A drone's battery slides in from the tail. This part finishes the rear end of the battery's case, so that it looks like the aircraft's tail, and gives fingers a hold to pull it out. Datum: centre line, y to the rear, z up from the floor; mm.

- Case: ABS, 28.4 wide, from z 9.9 to 23.3, its rear face at y 72.5. The cap stays on it for good.
- Body: ends at y 70. Its tail reaches from z 8.7 to 40.7 in the middle and is 32.8 wide. Do not touch it when the battery is home.
- Stand no more than 5 behind the body.
- It is pulled at every battery change, and the tail takes knocks.
- 200,000 a year.

The case is much lower than the tail, so the cap has to be a shallow tray that takes the case in its lower part and carries on upward. It is 30.8 mm wide at the bottom and narrows in steps to 12.6 mm at z 40, within the tail's outline.

The rim starts at y 70.3, 0.3 mm behind the body. The inside is 2.2 mm deep, so the case's rear face lands on a 1.1 mm wall, with 0.1 mm of play at each side and below. A rib 20 mm wide lies 0.1 mm over the case's top and locates it there, since the tray itself runs on above.

The fingers' grip is a lip at each side, 1 mm proud, out to the tail's width, from y 72.5 to 73.4 and z 12 to 22. Fingertips hook behind it, in the 2.5 mm or more between lip and body. Bars on the rear face give nothing to pull on, and a plain side leaves only 2.7 mm to pinch, sloping 2° so that fingers slip off. The cap ends 3.6 mm behind the body. ABS suits the knocks and bonds well to a case of the same plastic. The outside tapers 2° both ways from y 72.5, toward the rim and toward the rear, so a plain two-part mould can part at the lips' front faces.

The model, in CadQuery:

```python
"""Battery cap."""

import cadquery as cq

WALL = 1.1  # of the cap and of the body
DECK = 23.6  # the roof of the tunnel that the battery slides into
BELLY = 8.7  # the underside of body and cap
BELLY_TOP = BELLY + WALL
PACK = (-15.6, 72.5)  # its ends
PACK_Z = (BELLY_TOP + 0.1, DECK - 0.3)
CAP = [(15.4, BELLY), (15.4, 25), (12.4, 38.3), (7, 38.9), (6.3, 40)]  # half outline across the tail
CAP_Y = (70.3, 73.6)
LIPS = (32.8, (12, 22), 73.4)  # width across both, their ends in height, and their back

outline = CAP + [(-x, z) for x, z in reversed(CAP)]
rear = cq.Workplane("XZ", origin=(0, PACK[1], 0))


def cap_room():
    return (
        rear.polyline(outline)
        .close()
        .offset2D(-WALL, "intersection")
        .extrude(PACK[1] - CAP_Y[0])
        .edges("|Y")
        .fillet(0.6)
    )


# the outside tapers both ways from the case's rear face, where the mould parts
outside = cq.Sketch().face(cq.Wire.makePolygon([cq.Vector(x, z, 0) for x, z in outline], close=True)).vertices().fillet(1)
front_part = rear.placeSketch(outside).extrude(PACK[1] - CAP_Y[0], taper=2)
rear_part = rear.placeSketch(outside).extrude(PACK[1] - CAP_Y[1], taper=2).faces(">Y").edges().fillet(0.6)

# a plate within the rear wall, whose ends are the lips for the fingers
plate = cq.Sketch().rect(LIPS[0], LIPS[1][1] - LIPS[1][0]).vertices().fillet(0.6)
lips = (
    cq.Workplane("XZ", origin=(0, PACK[1], sum(LIPS[1]) / 2))
    .placeSketch(plate)
    .extrude(PACK[1] - LIPS[2], taper=2)
    .faces(">Y")
    .edges()
    .fillet(0.3)
)

# a rib that locates the case
rib = cq.Workplane(origin=(0, (CAP_Y[0] + PACK[1]) / 2, PACK_Z[1] + 0.1)).box(
    20, PACK[1] - CAP_Y[0], 1.2, centered=(True, True, False)
)

result = front_part.union(rear_part).union(lips).cut(cap_room()).union(rib)
```
